The fixed iron of a contactor's magnet is wanted. Use the plane of its pole faces as datum, and measure backwards.

An armature 112 mm wide and 44 mm high strikes those faces from the front after 8 mm of travel. A separate centre core, 34 x 44 mm, carries the coil and must meet the iron 47 mm back. Coil and core are changed in service: they slide in from above as one unit. The coil is 75 mm wide, except for a rear flange 81 mm wide and 3.3 mm thick at its edges, just in front of the 47 mm plane, which has to guide it.

A housing closes the front at the datum plane and can hold the part wherever it lies more than 59 mm from the middle. Side walls stand at ±68.9 mm. Behind, two rubber buffers at ±47 mm have their free faces 64 mm back and should be squeezed by 1 mm. The magnet holds 388 N on a small current and must let go quickly. 5,000 a year.

Quick release and a small holding current call for soft, laminated iron. The yoke is a 44 mm stack of 0.5 mm electrical steel, 88 sheets of one stamped outline. Loose sheets could be neither ground nor fitted as one piece, so four weld seams join them across the full 44 mm: two on the rear face, 20 mm either side of the middle and so clear of the buffers, and one on the outside of each leg, 30 mm back. All four lie on the outer edge of the U. Hardly any flux crosses that edge between them, so they form no shorted turn that would slow the release. The pole faces are ground after welding.

It is a U. The legs are 18 mm wide and the back is 18 mm thick. Each carries half the core's flux, so 17 mm would match it; the grooves for the coil leave 15.3 mm in the legs. The legs clear the coil by 0.5 mm a side.

A groove 2.7 mm deep in each leg, against the back, takes the coil's wide rear flange. It guides the unit down and keeps the core within about 0.2 mm of the iron.

Ears widen the front 8 mm to 130 mm, so 6 mm on each side lies behind the housing. The buffers press the yoke forward against it, and give when the armature strikes. The overall length of 65 mm sets their 1 mm squeeze. Both pole faces are ground in one pass, so the armature lands flat.

The part in build123d (millimetres):

```python
"""Yoke. Its pole faces, the datum, lie at y = -72.5; +y runs backwards and +z up."""

from build123d import *

DRAFT, PLAY = 0.5, 0.2
UP = (0, 0, 1)
CUT = Mode.SUBTRACT
SEAM_Y = -72.5
CELL_X = 59
STACK = 44
LEG_X = (38, 56)
YOKE_Y = (-25.5, -7.5)
TONGUE_X = 40.5
TONGUE_T = 4


def feature(shape, both, mode):
    """Adds or cuts a shape, with its mirror images in the axes named by both."""
    shapes = [shape]
    for axis in both:
        shapes += [s.mirror(Plane.YZ if axis == "x" else Plane.XY) for s in shapes]
    add(shapes, mode=mode)


def block(x, y, z, way=None, mode=Mode.ADD, both=""):
    """A box over three spans (n stands for -n to n), drafted so that it narrows along way."""
    spans = [sorted(s) if isinstance(s, tuple) else (-s, s) for s in (x, y, z)]
    size, middle = Vector([b - a for a, b in spans]), Vector([(a + b) / 2 for a, b in spans])
    plane = Plane(middle, z_dir=way or UP)
    w, h, depth = (abs(size.dot(d)) for d in (plane.x_dir, plane.y_dir, plane.z_dir))
    with BuildPart(mode=Mode.PRIVATE) as box:
        with BuildSketch(Plane.XY.offset(-depth / 2)):
            Rectangle(w, h)
        extrude(amount=depth, taper=DRAFT if way else 0)
    feature(plane * box.part, both, mode)


with BuildPart() as yoke:
    # the sheets are welded across the stack: on the rear face at x = -20 and 20, and outside each leg at y = -42.5
    block(LEG_X[1], (SEAM_Y, YOKE_Y[1]), STACK / 2)
    block(CELL_X + 6, (SEAM_Y, SEAM_Y + 8), STACK / 2)  # ears behind the housing
    block(LEG_X[0], (SEAM_Y, YOKE_Y[0]), STACK, mode=CUT)
    block(TONGUE_X + PLAY, (YOKE_Y[0] - TONGUE_T + 0.1, YOKE_Y[0]), STACK, mode=CUT)

result = yoke.part
```
